This part carries the clamping force from a hold-down arm to a swivelling pad: up to 2,500 N, straight along its axis or with the pad tilted 37° on thick work. The pad's seat is 8.65 mm across; from its centre, which is the datum, its mouth narrows to 8.14 mm at 1.5 mm up and then opens at 45° to its top at 2.6 mm. Above it, a collar tapped M8 × 1.25 and 7 mm long is to be set with its lower end anywhere from 9 to 16.2 mm up, with the top of an M8 locking nut always 28 mm above that end, in workshops with chips and oil mist and at 100,000 a year.

The spindle is a threaded shank with a ball that must tilt 37° under load. I cold head the blank from 23MnB4 with an upset end, roll the thread, turn the ball and neck, and harden it to about 38 HRC.

The ball is 8.5 mm, loose in its seat but too large for the 8.14 mm mouth. The neck is 4.4 mm thick with a 1 mm fillet at the ball, and it meets the mouth's edge only at 37°.

That neck is the weakest section. With the pad fully tilted, the side load is 2,500 × sin 37° = 1,500 N. At the neck's top, 5.6 mm from the ball's centre, it gives 1,500 × 5.6 / 8.36 = 1,005 MPa, and the axial load adds 131 MPa. This is why the steel is hardened. Even so, the sum is near its strength, so the neck is to be tested.

A cone widens the neck to the thread, which runs from 9 to 44.5 mm. Collar and nut thus stay fully engaged over the required settings. The spindle can be screwed up further, but it then leaves the collar's thread and must not be loaded.

CAD program (CadQuery, mm):

```python
"""Spindle. From the middle of its ball up Z."""

import math

import cadquery as cq

SPINDLE_D = 8
SPINDLE_L = 44.5
BALL_D, NECK_D, NECK_R, NECK_TOP, THREAD_START = 8.5, 4.4, 1, 5.6, 9

# Centre of the fillet between ball and neck
fillet_x = NECK_D / 2 + NECK_R
fillet_z = math.sqrt((BALL_D / 2 + NECK_R) ** 2 - fillet_x**2)
on_ball = BALL_D / 2 / (BALL_D / 2 + NECK_R)

spindle = (
    cq.Workplane("XZ")
    .moveTo(0, -BALL_D / 2)
    .threePointArc((BALL_D / 2, 0), (fillet_x * on_ball, fillet_z * on_ball))
    .tangentArcPoint((NECK_D / 2, fillet_z), relative=False)
    .lineTo(NECK_D / 2, NECK_TOP)
    .lineTo(SPINDLE_D / 2, THREAD_START)
    .lineTo(SPINDLE_D / 2, SPINDLE_L)
    .lineTo(0, SPINDLE_L)
    .close()
    .revolve(360, (0, 0), (0, 1))
    .faces(">Z")
    .edges()
    .chamfer(0.8)
)

result = spindle
```
